The board closes a switch case and carries its fixed contacts. The case has a rebate 32.3 x 18.9 mm, 2.2 mm deep, around a 31 x 17.6 mm opening. Tabs 2.7 mm tall on the rim are bent over the board.

Three rivets with 3.8 mm bodies and 5 mm heads pass through at 10.4 mm pitch; their length will suit your thickness. Under each is a terminal foot 6.3 mm wide, which must not turn. Its screw, 7.8 mm below the board, is tightened to 1.8 N m.

Above the board slides a contact bridge, 4.56 mm each way. Its two pairs of wings are 4.4 mm long, centred at x ±5.2 in OFF, and lie 2 to 3.9 mm either side of the centreline. In OFF the board must hold their undersides 1.75 mm above its top face; by 3.6 mm of travel they must be down to 1.3 mm. Arcs occur here. We can't punch laminate. 200,000 a year.

Arcing and screw torque call for a stiff thermoset, and without punched laminate that means compression-moulded, glass-filled phenolic. Moulding also allows shapes on both faces.

The plate is 32 x 18.6 x 3 mm, with 0.15 mm of play all round in the rebate. Stress at 1.8 N m is estimated at 95 MPa against 130 MPa, still to be tested. The three 4.0 mm holes are plain and stay at least 3.5 mm from the ends.

Four cams rise 1.75 mm at x ±5.2. Their 20 degree flanks let the wings down to 1.3 mm at 3.6 mm of travel, and the tops are rounded to R1. Each is 1.2 mm wide and starts 2.6 mm from the centreline, just clear of the rivet heads.

Underneath, two ribs 0.8 mm high fill the spaces between the feet with 0.15 mm of play. They stop the terminals from turning.

The model, in FreeCAD:

```python
"""Terminal board. The contacts' heads stand proud of it, and the cams between them lift the bridge, so that the circuit breaks in air."""

from math import cos, radians, sin, tan
import FreeCAD as App
import Part
from FreeCAD import Vector

CORE_DRAFT = 1.5
LEDGE = 2.2
CONTACT_PITCH = 10.4
BOARD_L, BOARD_W, BOARD_T, BOARD_R, BOARD_PLAY = 32, 18.6, 3, 1.2, 0.15
BARRIER_L, BARRIER_H = 7, 0.8                     # ribs that part the terminals and keep them from turning
CAM_Y, CAM_W, CAM_ANGLE, CAM_R, LIFT = 3.2, 1.2, 20, 1, 0.45
RIVET_HEAD = (5, 0.7)
RIVET_BODY = 3.8
RIVET_PLAY = 0.1
DIMPLE_H = 0.6
TERMINAL_W = 6.3
CORNER_R = 0.8
CONTACT_Z = LEDGE + RIVET_HEAD[1]
CAM_TOP = CONTACT_Z + DIMPLE_H + LIFT


def rounded_outline(length, width, radius, z):
    x, y = length / 2 - radius, width / 2 - radius
    centres = [(x, y), (-x, y), (-x, -y), (x, -y)]
    arcs = [
        Part.makeCircle(radius, Vector(cx, cy, z), Vector(0, 0, 1), 90 * i, 90 * (i + 1))
        for i, (cx, cy) in enumerate(centres)
    ]
    edges = []
    for i, arc in enumerate(arcs):
        following = arcs[(i + 1) % 4]
        edges += [arc, Part.makeLine(arc.Vertexes[-1].Point, following.Vertexes[0].Point)]
    return Part.Wire(edges)


def rounded_block(length, width, radius, height):
    inset = height * tan(radians(CORE_DRAFT))
    base = rounded_outline(length, width, radius, 0)
    top = rounded_outline(length - 2 * inset, width - 2 * inset, radius - inset, height)
    return Part.makeLoft([base, top], True, True)


cam_h = CAM_TOP - LEDGE
peak = cam_h + CAM_R * (1 / cos(radians(CAM_ANGLE)) - 1)
run = peak / tan(radians(CAM_ANGLE))
nose_x = CAM_R * sin(radians(CAM_ANGLE))
nose_z = cam_h - CAM_R + CAM_R * cos(radians(CAM_ANGLE))
left, right = Vector(-run, -CAM_W / 2, 0), Vector(run, -CAM_W / 2, 0)
nose_left, nose_right = Vector(-nose_x, -CAM_W / 2, nose_z), Vector(nose_x, -CAM_W / 2, nose_z)
cam_outline = Part.Wire([
    Part.makeLine(left, right),
    Part.makeLine(right, nose_right),
    Part.Arc(nose_right, Vector(0, -CAM_W / 2, cam_h), nose_left).toShape(),
    Part.makeLine(nose_left, left),
])
cam = Part.Face(cam_outline).extrude(Vector(0, CAM_W, 0))
barrier = rounded_block(
    CONTACT_PITCH - TERMINAL_W - 2 * BOARD_PLAY, BARRIER_L, CORNER_R, BARRIER_H
).mirror(Vector(0, 0, 0), Vector(0, 0, 1))

board = rounded_block(BOARD_L, BOARD_W, BOARD_R, BOARD_T)
for x in (-CONTACT_PITCH / 2, CONTACT_PITCH / 2):
    board = board.fuse(barrier.translated(Vector(x, 0, 0)))
    for y in (-CAM_Y, CAM_Y):
        board = board.fuse(cam.translated(Vector(x, y, BOARD_T)))

rivet_holes = [
    Part.makeCylinder(RIVET_BODY / 2 + RIVET_PLAY, BOARD_T, Vector(x, 0, 0))
    for x in (-CONTACT_PITCH, 0, CONTACT_PITCH)
]
result = board.cut(rivet_holes)
Part.show(result)
```
